A cast bracket on the side of a robot has a large opening for cables. As delivered, the opening is covered. Some integrators later bring a hose or cable of their own through it, and they shouldn't have to drill.

Take the middle of the bracket's machined pad as origin, x across and y up:
- the pad is 154 mm square
- the opening spans x = −50 to 48 and y = −10 to 60
- there are M6 threads at (±62, ±62), (−17, −18) and (24, −18)

Cover the opening. Provide one spare way for a standard 38 mm grommet, which is supplied blind, and two 6 mm holes beside it for a cable clip. The only load is the pull of a hose. The cover is seen from the front and is painted with the robot. 300 a year.

What is wanted is a flat cover with holes, so it is cut by laser from 3 mm mild steel S235, tumbled and painted. Changing a hole for a special order then costs only a new cutting file.

The plate is 150 mm square with 6 mm corners, 2 mm inside the pad all round. Six 6.6 mm holes match the bracket's threads.

The 38 mm way is centred at (15, 24). Its edge stays 13 mm or more inside the opening on every side, so the grommet's lip and a cable behind it have room. The two clip holes are at (24, 52) and (42, 24), above and beside the way. They also lie over the opening, so a clip's screw can pass through. A hose's pull is small for 3 mm steel held at six points.

CAD program (build123d, mm):

```python
"""Gland plate."""

from collections import namedtuple
from build123d import *

def grid(xs, ys):
    return [(x, y) for x in xs for y in ys]


CLEARANCES = {3: 3.4, 4: 4.5, 5: 5.5, 6: 6.6, 8: 9, 10: 11, 12: 13.5, 16: 17.5}
Screw = namedtuple("Screw", "size length kind", defaults=["ISO4762"])
GLAND_PLATE = (150, 150, 3)
GLAND_HOLES = grid((-62, 62), (-62, 62)) + grid((-17, 24), (-18,))
GLAND_SCREW = Screw(6, 12, "ISO7380")
GLAND_CUTS = [((15, 24), 38), ((24, 52), 6), ((42, 24), 6)]  # a spare way, and two holes for a clip, for whoever dresses the arm from outside


def cut(tool, face=Plane.XY, points=((0, 0),)):
    add([face.location * Pos(*p) * tool for p in points], mode=Mode.SUBTRACT)


def drilled(face, points, diameter, depth):
    cut(Solid.make_cylinder(diameter / 2, depth).moved(Pos(0, 0, -depth)), face, points)


SHEET_CORNER = 6


def blank(size):
    with BuildSketch() as plan:
        RectangleRounded(size[0], size[1], SHEET_CORNER)
    add(Solid.extrude(plan.face(), (0, 0, size[2])))
    return Plane.XY.offset(size[2])


with BuildPart() as plate:
    top = blank(GLAND_PLATE)
    drilled(top, GLAND_HOLES, CLEARANCES[GLAND_SCREW.size], GLAND_PLATE[2])
    for centre, diameter in GLAND_CUTS:
        drilled(top, [centre], diameter, GLAND_PLATE[2])

result = plate.part
```
